An 8 g cemented doublet, 20 mm across, has to be kept in its brass holder without strain and without throwing glare toward a camera. Measured from the holder's mouth, an M23 x 0.5 internal thread runs to 5.7 mm, a 23.2 mm relief follows to 6.9 mm, and there the 20.05 mm lens seat begins; the glass's convex R32 front crosses a 19 mm circle at 6.5 mm depth, and everything inside that circle must stay open. The part goes in from the mouth and may not stand out of it; we need 2,000 a year for indoor use.

Only light pressure is wanted here, so a threaded ring in 6061-T6 is enough, screwed down lightly and then kept from working loose by a dab of lacquer. It is turned and threaded on tube, then anodised black against glare.

The inner edge of its end face is 19 mm across and touches the convex glass in an even circle. From there the opening widens to 20 mm at the front, clear of the light. With that edge on the glass, the face stands 0.4 mm short of the seat's shoulder, so the ring always presses the lens and never the holder.

A length of 3 mm leaves the ring 3.5 mm below the mouth. About 1.9 mm of thread engages past the 0.3 mm chamfer, nearly four turns, which is ample for 8 g of glass. Two notches, 1.5 mm wide and 0.8 mm deep, take a lens spanner.

The part in OpenSCAD (millimetres):

```openscad
// Retaining ring. z = 0 is its notched front face, 3.5 mm below the holder's mouth; z runs toward the glass.

$fn = 96;

CHAMFER = 0.3;
APERTURE = 19;
RING_D = 23;
RING_L = 3;
RING_MOUTH = 20;  // tapers to the aperture at the glass
NOTCH_W = 1.5;
NOTCH_DEPTH = 0.8;
eps = 0.01;

// Half section from [diameter, z] corners.
module section(points) {
    polygon([for (p = points) [p[0] / 2, p[1]]]);
}

difference() {
    rotate_extrude()
        section([
            [RING_MOUTH, 0],
            [RING_D - 2 * CHAMFER, 0],
            [RING_D, CHAMFER],
            [RING_D, RING_L - CHAMFER],
            [RING_D - 2 * CHAMFER, RING_L],
            [APERTURE, RING_L]
        ]);

    // two notches for a lens spanner
    translate([-RING_D, -NOTCH_W / 2, -eps])
        cube([2 * RING_D, NOTCH_W, NOTCH_DEPTH + eps]);
}
```
